Nineteen a year of a small collar that keeps axles and walls in place.

It pushes onto a cross axle, 4.7 mm over ribs of 1.86 mm, and stays by friction. Along the axle it fills half a pitch, which is 4.0 mm; the walls on either side each stand back by another 0.1 mm, and leave it 4.2 mm. Those walls have 5.0 mm holes with recesses of 6.2 mm, and the collar must not sink into them. Fingers must be able to pull it off.

Worst loads: on one axle a worm stalled in reverse pushes 33 N endways through the collar into the next piece. On another, the collar's outside presses a camera's shutter button, flat and 9 mm wide, with 5.4 N; the collar's middle is then 3.7 mm above the button. Dry, outdoors.

Two diameters do the work. The flanges are 7.4 mm, so they bear on a wall outside its 6.2 mm recess, on a ring of about 13 mm². The 33 N thrust is then 2.5 MPa. The same 7.4 mm gives the 3.7 mm radius that the shutter button asks for.

Between the flanges, each 1.1 mm thick, a waist of 6.55 mm gives a fingernail something to pull on.

The length is 3.9 mm, 0.3 mm less than the gap, so the collar locates to within 0.3 mm without jamming. Its cross hole is 4.64 mm with slots of 1.8 mm, 0.06 mm under the axle's ribs, and opens by 0.3 mm at each mouth as a lead-in.

The collars are laser-sintered in PA12 with the axis upright, so that they come out round. Nineteen fit into a corner of one build.

CAD program (CadQuery, mm):

```python
"""Half bush."""

import cadquery as cq

P = 8.0  # pitch of studs and holes
PLAY = 0.1  # off each side of a full-pitch element; off this half-pitch one only once, over its whole length
GRIP = 0.06  # studs, pins and ribs are this much larger than their seats; the printer's offset is set to it on a trial build
HOLE_D = 5.0
AXLE_D = HOLE_D - 0.3
CROSS_W = 1.8
CROSS_D = AXLE_D - GRIP
BOSS_D = 7.4  # bushes, connectors and the ends of flat beams
WAIST_D = 6.55
FLANGE = 1.1
THIN = P / 2 - PLAY
LEAD_IN = 0.3


def cross_core(depth, beyond=1.0):
    """The room of a cross hole, along z about its middle; it has a lead-in at each mouth, and runs on beyond them."""
    def waisted_side(width):
        mouth = [(width / 2, depth / 2 - LEAD_IN), (width / 2 + LEAD_IN, depth / 2), (width / 2 + LEAD_IN, depth / 2 + beyond)]
        return [(x, -z) for x, z in reversed(mouth)] + mouth

    side = waisted_side(CROSS_W)
    outline = side + [(-x, -z) for x, z in side]
    end = depth / 2 + beyond

    bar_y = cq.Workplane("XZ").polyline(outline).close().extrude(P, both=True)
    bar_x = cq.Workplane("YZ").polyline(outline).close().extrude(P, both=True)
    round_core = (
        cq.Workplane("XZ")
        .polyline([(0, -end)] + waisted_side(CROSS_D) + [(0, end)])
        .close()
        .revolve(360, (0, 0), (0, 1))
    )
    return bar_y.union(bar_x).intersect(round_core)


def spool(length):
    """The outside of a bush: a waist between two flanges."""
    return (
        cq.Workplane("XY", origin=(0, 0, -length / 2))
        .circle(BOSS_D / 2)
        .extrude(FLANGE)
        .faces(">Z")
        .workplane()
        .circle(WAIST_D / 2)
        .extrude(length - 2 * FLANGE)
        .faces(">Z")
        .workplane()
        .circle(BOSS_D / 2)
        .extrude(FLANGE)
    )


result = spool(THIN).cut(cross_core(THIN))
```
